- The finger control of a spring divider: turning it moves the points, which travel 3.5 times as far as it does along the screw.
- The user must be able to set the points to 0.1 mm with oily fingers.
- It runs on a fixed M4 x 0.7 screw. Datum: the flat end of an 8.4 mm collar, on which it bears and turns.
- The screw's axis is 4.7 mm in front of a leg's face. The leg's edge lies about 2 mm behind the datum, and fingers need 9 mm between it and whatever they grip.
- The tool's storage depth allows 24 mm diameter.
- Axial load 4 to 6 N while setting; fingers may jam it with 0.35 N m at either end.
- 20,000 a year; damp and filings.

One turn moves the points 0.7 × 3.5 = 2.5 mm, so 0.1 mm is about 14° of turn. On a wheel 14.6 mm in diameter that is 1.8 mm at the rim, which fingers can judge. The wheel is 4 mm wide, with 48 straight knurl grooves for oily hands.

A wheel of this size would hit the leg if it stood over it, since the screw is only 4.7 mm off the face. An 8 mm hub therefore carries it outward and leaves about 10 mm for the fingers. The hub is 8.4 mm across at its ends, like the collar, with a waist between.

The M4 thread runs through all 12 mm, three diameters, which steadies the wheel on the screw. The spring's light load holds the setting by friction.

It is form turned, knurled, drilled and tapped from 11SMnPb30 bar, then nickel plated.

The part in FreeCAD (millimetres):

```python
"""Adjusting nut."""

import math

import FreeCAD as App
import Part
from FreeCAD import Vector

EDGE = 0.3  # broken edges
KNURL_DEPTH = 0.25
THREAD = 4
COLLAR_D = 8.4
WHEEL_D, WHEEL_L, WHEEL_TEETH = 14.6, 4, 48
HUB_R, HUB_L = COLLAR_D / 2, 8
HUB = [(HUB_R, 0, 0.8), (HUB_R, 2.6, 3), (3.1, 5.4, 3.5), (HUB_R, HUB_L, 0)]  # r, z, corner radius


def rounded(corners):
    """A polygon with a radius of its own at each corner."""
    points = [Vector(x, 0, z) for x, z, _ in corners]
    bends = []  # where the outline enters, rounds and leaves each corner
    for i, (_, _, radius) in enumerate(corners):
        point = points[i]
        if not radius:
            bends.append((point, None, point))
            continue
        back = (points[i - 1] - point).normalize()
        ahead = (points[(i + 1) % len(points)] - point).normalize()
        half = back.getAngle(ahead) / 2
        setback = radius / math.tan(half)
        middle = point + (back + ahead).normalize() * (radius / math.sin(half) - radius)
        bends.append((point + back * setback, middle, point + ahead * setback))
    edges = []
    for (start, middle, end), following in zip(bends, bends[1:] + bends[:1]):
        if middle:
            edges.append(Part.Arc(start, middle, end).toShape())
        edges.append(Part.LineSegment(end, following[0]).toShape())
    return Part.Face(Part.Wire(edges))


axis = Vector(0, 0, 1)

wheel = Part.makeCylinder(WHEEL_D / 2, WHEEL_L, Vector(0, 0, HUB_L))
rims = [edge for edge in wheel.Edges if isinstance(edge.Curve, Part.Circle)]
wheel = wheel.makeChamfer(EDGE, rims)

# straight knurl
wheel_r = WHEEL_D / 2
groove = Part.Face(Part.makePolygon([
    Vector(wheel_r + KNURL_DEPTH, 0, HUB_L),
    Vector(wheel_r, KNURL_DEPTH, HUB_L),
    Vector(wheel_r - KNURL_DEPTH, 0, HUB_L),
    Vector(wheel_r, -KNURL_DEPTH, HUB_L),
    Vector(wheel_r + KNURL_DEPTH, 0, HUB_L),
])).extrude(Vector(0, 0, WHEEL_L))
knurl = [groove.rotated(Vector(0, 0, 0), axis, i * 360 / WHEEL_TEETH) for i in range(WHEEL_TEETH)]

hub = rounded([(0, 0, 0), *HUB, (0, HUB_L, 0)]).revolve(Vector(0, 0, 0), axis, 360)

bore = Part.makeCylinder(THREAD / 2, HUB_L + WHEEL_L + 2, Vector(0, 0, -1))

result = wheel.cut(knurl).fuse(hub).cut(bore)
Part.show(result)
```
